Design the idle shaft that supports one end of a rotating welding fixture. It turns in a self-aligning bearing with a 55 mm bore, behind a 25 mm plate with an 84 mm hole. Taking the plate's front face as datum, the bearing's inner ring runs from 27.8 to 83.4 mm behind it. An insulating disc and a faceplate mount 67 mm in front. The disc has a 160 mm seat, 3 mm deep, and they are held by eight M10 screws and two 10 mm dowels on a 130 mm circle. The fixture loads the bearing with about 3 kN radially, at up to 10 rpm; the bearing's centre lies 50 mm behind the datum and takes no bending. It must slide 4 mm backward and 3 mm forward for the fixture's length and heat growth, and must not come out. Two a machine make 120 a year.

Journal and flange must run true to each other, so both are turned from one C45 slug in two chuckings.

The journal is 54.98 mm across, 0.02 mm under the bearing's bore, so that it can slide. It is 62.6 mm long for a 55.6 mm ring; the other 7 mm is the travel. A shoulder stands 4 mm in front of the ring, and the journal ends 3 mm behind it. An M12 thread in that end takes a retaining washer.

Between bearing and flange the shaft is 70 mm thick, with 7 mm of room all round in the plate's hole. At the flange's root the bearing's 3 kN acts on a 91 mm lever: 273 N m, or 8 MPa. A short cone eases the step there.

The flange is 159.9 mm across to centre the disc, and 22 mm thick for the M10 threads and the dowels.

The part in FreeCAD (millimetres):

```python
"""Tail shaft."""

import math
import FreeCAD as App
import Part
from FreeCAD import Vector


def ring(count, circle, start=0):
    """Places on a bolt circle."""
    turns = [math.radians(start + 360 * k / count) for k in range(count)]
    return [(circle / 2 * math.cos(t), circle / 2 * math.sin(t)) for t in turns]


PITCH = {3: 0.5, 4: 0.7, 5: 0.8, 6: 1, 8: 1.25, 10: 1.5, 12: 1.75, 16: 2}
WIDE_PLAY = 0.1
RV_80 = {"out": 68, "output": 160, "holes": (8, 130, 10), "dowel": 10}  # cycloidal reducer size 80E 153:1
FACING = 1  # milled off a plate where a reducer, a faceplate or the work sits
MOUNT_T = 25
STATION_OUT = RV_80["out"] - FACING
TAIL_D = 55
TAIL_BALLS, TAIL_RING_S, TAIL_RING_B = -MOUNT_T - 25, 22.2, 55.6  # its balls run 25 off the mounting face; its inner ring starts 22.2 before them and is 55.6 wide
TAIL_RING = (TAIL_BALLS + TAIL_RING_S, TAIL_BALLS + TAIL_RING_S - TAIL_RING_B)
TAIL_FLOAT = (4, 3)  # the shaft slides so far out and in, for the length of the fixture and its growth
TAIL_SHOULDER, TAIL_END = TAIL_RING[0] + TAIL_FLOAT[0], TAIL_RING[1] - TAIL_FLOAT[1]
TAIL_SHAFT = [(0, TAIL_END), ((TAIL_D - 0.02) / 2, TAIL_END, 1), ((TAIL_D - 0.02) / 2, TAIL_SHOULDER), (35, TAIL_SHOULDER, 1), (35, STATION_OUT - 26), (39, STATION_OUT - 22),
              ((RV_80["output"] - WIDE_PLAY) / 2, STATION_OUT - 22, 1), ((RV_80["output"] - WIDE_PLAY) / 2, STATION_OUT, 1), (0, STATION_OUT)]


def corners(profile):
    """A turned profile with its chamfers drawn out."""
    out = []
    for before, here, after in zip([profile[-1], *profile], profile, [*profile[1:], profile[0]]):
        for other in (before, after) if len(here) > 2 else ():
            share = here[2] / math.dist(here[:2], other[:2])
            out.append((here[0] + (other[0] - here[0]) * share, here[1] + (other[1] - here[1]) * share))
        out += [here] * (len(here) == 2)
    return out


def turned(profile):
    points = [Vector(r, 0, z) for r, z in corners(profile)]
    half_section = Part.Face(Part.makePolygon(points + [points[0]]))
    return half_section.revolve(Vector(0, 0, 0), Vector(0, 0, 1), 360)


def drill(z, points, d, depth):
    """Holes from the face at z downward."""
    return [Part.makeCylinder(d / 2, depth, Vector(x, y, z - depth)) for x, y in points]


def core_of(thread):
    return math.floor((thread - PITCH[thread]) * 10 + 0.51) / 10


def tap(z, thread, depth):
    """Blind tapped hole on the axis, from the face at z upward: the thread, two pitches of core hole, and the drill's point."""
    core, floor = core_of(thread) / 2, depth + 2 * PITCH[thread]
    return turned([(0, z), (thread / 2, z), (thread / 2, z + depth), (core, z + depth), (core, z + floor), (0, z + floor + 0.6 * core)])


count, circle, hole_d = RV_80["holes"]

shaft = turned(TAIL_SHAFT)
holes = drill(STATION_OUT, ring(count, circle, 180 / count), hole_d, 22)
holes += drill(STATION_OUT, ring(2, circle), RV_80["dowel"], 22)
holes.append(tap(TAIL_END, 12, 26))

result = shaft.cut(holes)
Part.show(result)
```
